A cooling-water tube, 5 mm in diameter, stands upright through the floor of each hull of a small catamaran. Below, it sticks out up to 6 mm and can strike a shoal. The floor is a 1.3 mm plastic skin, and the tube would tear out of it. Design the reinforcement inside.

Take the tube's axis where it meets the floor's inner face as datum. The floor rises 9° outboard and is level fore and aft. A drive bed stands 8 mm inboard of the axis, and the hull's side begins to curve up about 7 mm outboard. The tube runs on to about 44 mm above the floor, and its top 9 mm must stay free for a hose.

Worst load: the boat's full weight, 20 N, pushing aft on the tube's lower end. The place is damp with salt water. Six a year, and the same piece should serve both hulls.

The 20 N acts up to 7.5 mm below the glued face, a moment of 150 N mm. A 1.3 mm edge of skin is a poor hold against that, so the load needs a wide foot and a long grip on the tube.

The foot is a disc of 14 mm diameter and 1.5 mm thickness, tilted 9° to lie on the floor while the bore stays upright. It just fits between the bed and the curve of the side. The peak stress in its glue is about 150 / 264 mm³ = 0.6 MPa.

Above it a cone narrows from 11 mm to 8.4 mm in diameter and ends 12 mm up, far below the hose. The 5.2 mm bore leaves 0.1 mm all round for adhesive.

The tilted foot is awkward to machine, but costs nothing extra in powder-printed PA12. Turned half round about the tube, the same piece fits the other hull.

The model, in build123d:

```python
"""Pickup boss. Bonded round a pickup on the sponson's floor, which alone would let it tear out on a shoal."""

from build123d import *

DEADRISE = 9
WATER_TUBE_D = 5
PICKUP_BOSS = [(7, 0), (7, 1.5), (4.2, 11)]  # radius, z


def turned(profile, hole=0):
    """A solid of revolution about z from its outside (radius, z), with a bore."""
    with BuildPart() as part:
        with BuildSketch(Plane.XZ):
            Polygon((hole / 2, profile[0][1]), *profile, (hole / 2, profile[-1][1]), align=None)
        revolve()
    return part.part


with BuildPart() as boss:
    with Locations(Rot(0, -DEADRISE, 0)):
        add(turned(PICKUP_BOSS[:2]))
    with Locations((0, 0, 1)):
        add(turned([(PICKUP_BOSS[1][0] - 1.5, 0), PICKUP_BOSS[2]]))
    Cylinder(WATER_TUBE_D / 2 + 0.1, 30, mode=Mode.SUBTRACT)

result = boss.part
```
